Gear and output shaft of a servo, in one. Heights are from the lower bushing's underside, in mm.

- The lower bushing, Ø9 × 2.6, is fixed in the gear and turns on a fixed boss, Ø5.95, top at 2.6. A fixed collar round the boss's foot, Ø8, top at -0.15, carries the bushing from below.
- The upper bushing, bore 6.05, is fixed in the housing from 8.2 to 10.8.
- The driving pinion, 11.2 away, at 180° from neutral: 13 teeth, module 0.45, shift +0.4, from 0.05 to 4.5; ratio 36 : 13. Above it a wheel, Ø14.8, up to 7.2.
- A potentiometer shaft comes up the middle, Ø3 with flats 2 apart, tip at 5.9; it must follow without play.
- The horn sits on a standard 25-tooth, 5.9 spline from 12.5 to 15.5. Its 2.6 screw reaches down to 8.5.
- Fixed stop ribs, from 4.5 upward and radius 4.8 to 10.5, have faces at ±112° from neutral; the travel is ±100°.

At stall: 0.36 N·m, with 46 N sideways at 17. Make 200,000 a year.

The mesh carries 0.36 / 0.0081 = 44 N at stall. On a 4.1 mm face at module 0.45 the root sees nearly 50 MPa, so the piece is PA6-GF30, injection moulded with wheel and shaft in one.

The shaft is 7 mm up to a shoulder just below the upper bushing. Much more wouldn't fit: the neighbouring wheel's tips pass 3.8 from the axis. Above that the journal is 5.95. The side pull bends it with 46 × 7.5 = 345 N·mm, about 17 MPa with the screw hole taken out.

A seat with eight crush ribs takes the lower bushing. Above it a flatted socket has four crush ribs, 0.04 tight on each flat, to take up the play. It ends 1.6 mm below the screw's pilot hole, so neither weakens the other.

The stop lug spans 12° either side of neutral, so it meets faces at 112° after 100° of travel. It overlaps the ribs by 2 mm in height. A ring pocket under the wheel avoids a thick section.

CAD program (CadQuery, mm):

```python
"""Output gear.

It stands with the lower bushing's underside on z = 0 and neutral toward +x. The constants OUTPUT_Z, BUSH_Z, PIVOT_TOP,
SPLINE_Z, HORN_SEAT and POT_TIP are heights from the servo's underside, which lies 25.5 lower.
"""

import math
import cadquery as cq

DRAFT = 0.55
LEAD_IN = 0.2
SLOPE = math.tan(math.radians(DRAFT))
MODULE, PINION, WHEEL, CENTRES = 0.45, 13, 36, 11.2
SHIFT, WHEEL_TIP, FACE, BACKLASH = 0.4, 16.96, 4.1, 0.04  # the pinion's shift, the wheel's face
PRESSURE_ANGLE, ROOT_ROUND = 20, 0.25
END_PLAY = 0.15  # above and below the gear
OUTPUT_Z = 25.5
OUTPUT_POCKET = (10.9, 12.9)
WEB = 1.5
JOURNAL_D = 5.95
SHOULDER_D = 7
SHAFT_HOLE = 6.4
BUSH_D = 9
BUSH_Z = 33.7
BUSH_L = 2.6
BUSH_PRESS, SEAT_RIBS = 0.02, 8  # a light press; crush ribs in the seat grip a bushing that has come out small
PIVOT_TOP = OUTPUT_Z + BUSH_L
LUG_HALF = 12
LUG_R = 7
LUG_H = 2.4
SPLINE_TEETH, SPLINE_D, SPLINE_ROOT, SPLINE_Z, SPLINE_L = 25, 5.9, 5.4, 38, 3
HORN_SEAT = 42
HORN_SCREW_L = 8
HORN_PILOT = 2.2
POT_SHAFT_D = 3
POT_FLATS = 2
POT_TIP = 31.4
POT_PLAY = 0.12
CRUSH, CRUSH_R, CRUSH_PITCH = 0.04, 0.3, 1.3  # crush ribs, which grip the potentiometer's flats and the lower bushing


def level(z):
    return cq.Workplane("XY", origin=(0, 0, z))


def polar(r, degrees):
    return (r * math.cos(math.radians(degrees)), r * math.sin(math.radians(degrees)))


def turned(*profile):
    """A solid of revolution about z from (diameter, z) corners."""
    points = [(d / 2, z) for d, z in profile]
    return cq.Workplane("XZ").polyline(points).close().revolve(360, (0, 0, 0), (0, 1, 0))


def core_pin(d, mouth, end, lead_in=LEAD_IN, draft=0.0):
    """A round hole along z, d across at its end, with a chamfer at its mouth."""
    way = math.copysign(1, end - mouth)
    wide = d + 2 * draft * abs(end - mouth)
    return turned((0, mouth), (wide + 2 * lead_in, mouth), (wide, mouth + way * lead_in), (d, end), (0, end))


def bushing_seat(mouth):
    """A bore for a bushing, with crush ribs behind its lead-in."""
    ribs = (
        level(mouth + 2 * LEAD_IN)
        .polarArray(BUSH_D / 2 + 2 * CRUSH_R - CRUSH, 180 / SEAT_RIBS, 360, SEAT_RIBS)
        .circle(2 * CRUSH_R)
        .extrude(BUSH_L)
    )
    return core_pin(BUSH_D - BUSH_PRESS, mouth, mouth + BUSH_L).cut(ribs)


def wheel_shift():
    """The profile shift that the stage's centres leave for its wheel."""
    alpha, count = math.radians(PRESSURE_ANGLE), PINION + WHEEL
    working = math.acos(MODULE * count / 2 * math.cos(alpha) / CENTRES)
    return (math.tan(working) - working - math.tan(alpha) + alpha) * count / (2 * math.tan(alpha)) - SHIFT


def wheel_teeth(z, toward):
    """The involute wheel in plan, with a gap toward its pinion."""
    alpha, shift = math.radians(PRESSURE_ANGLE), wheel_shift()
    pitch_r = MODULE * WHEEL / 2
    base_r, tip_r, root_r = pitch_r * math.cos(alpha), WHEEL_TIP / 2, pitch_r - MODULE * (1.25 - shift)
    thickness = MODULE * (math.pi / 2 + 2 * shift * math.tan(alpha)) - BACKLASH / 2

    def half(r):
        roll = math.acos(base_r / r)
        return math.degrees(thickness / (2 * pitch_r) + math.tan(alpha) - alpha - math.tan(roll) + roll)

    foot_r = root_r + ROOT_ROUND * MODULE
    radii = [foot_r + (tip_r - foot_r) * (k / 4) ** 1.5 for k in range(5)]
    step = 360 / WHEEL
    first = toward + step / 2
    plan = level(z).moveTo(*polar(foot_r, first - half(foot_r)))
    for k in range(WHEEL):
        middle = first + k * step
        plan = (
            plan.spline([polar(r, middle - half(r)) for r in radii[1:]], includeCurrent=True)
            .threePointArc(polar(tip_r, middle), polar(tip_r, middle + half(tip_r)))
            .spline([polar(r, middle + half(r)) for r in radii[-2::-1]], includeCurrent=True)
            .threePointArc(polar(root_r, middle + step / 2), polar(foot_r, middle + step - half(foot_r)))
        )
    return plan.close()


def spline(z, first):
    """The serration of the output shaft in plan."""
    step = 360 / SPLINE_TEETH
    tooth = [(SPLINE_ROOT, -0.42), (SPLINE_D, -0.1), (SPLINE_D, 0.1), (SPLINE_ROOT, 0.42)]
    points = [polar(d / 2, first + (k + part) * step) for k in range(SPLINE_TEETH) for d, part in tooth]
    return level(z).polyline(points).close()


def pot_socket(z, depth):
    """The socket for the two flats of the potentiometer's shaft, with crush ribs."""
    flats = level(z).rect(POT_FLATS + POT_PLAY, 2 * POT_SHAFT_D).extrude(depth)
    ribs = (
        level(z)
        .rarray(POT_FLATS + 2 * (CRUSH_R - CRUSH), CRUSH_PITCH, 2, 2)
        .circle(CRUSH_R)
        .extrude(depth)
    )
    return level(z).circle((POT_SHAFT_D + POT_PLAY) / 2).extrude(depth).intersect(flats).cut(ribs)


def make_output_gear():
    over, (hub, rim) = FACE, OUTPUT_POCKET
    pivot, shoulder, neck = (z - OUTPUT_Z for z in (PIVOT_TOP + 2 * END_PLAY, BUSH_Z - END_PLAY, SPLINE_Z))
    end = neck + SPLINE_L
    gear = (
        wheel_teeth(0, 180)
        .extrude(over)
        .cut(turned((hub, 0), (hub + 0.05, over - WEB), (rim - 0.05, over - WEB), (rim, 0)))
        .union(turned((0, over), (SHOULDER_D + 0.1, over), (SHOULDER_D, shoulder), (JOURNAL_D, shoulder), (JOURNAL_D, neck), (0, neck)))
        .union(spline(neck, 180 / SPLINE_TEETH).extrude(SPLINE_L))
        .cut(turned((SPLINE_ROOT - 0.1, end), (SPLINE_D + 0.1, end - 0.3), (SPLINE_D + 0.1, end)))
    )

    # Stop lug
    lug = (
        level(over)
        .moveTo(0, 0)
        .lineTo(*polar(LUG_R, -LUG_HALF))
        .threePointArc((LUG_R, 0), polar(LUG_R, LUG_HALF))
        .close()
        .extrude(LUG_H)
    )
    gear = gear.union(lug)

    # Seat of the lower bushing, room over the boss, socket for the potentiometer's shaft, pilot hole for the horn screw
    return (
        gear.cut(bushing_seat(0))
        .cut(level(0).circle(SHAFT_HOLE / 2).extrude(pivot))
        .cut(pot_socket(pivot, POT_TIP + 0.4 - OUTPUT_Z - pivot))
        .cut(core_pin(HORN_PILOT - 0.1, end, HORN_SEAT - HORN_SCREW_L - 0.6 - OUTPUT_Z, 0.3, SLOPE))
    )


result = make_output_gear()
```
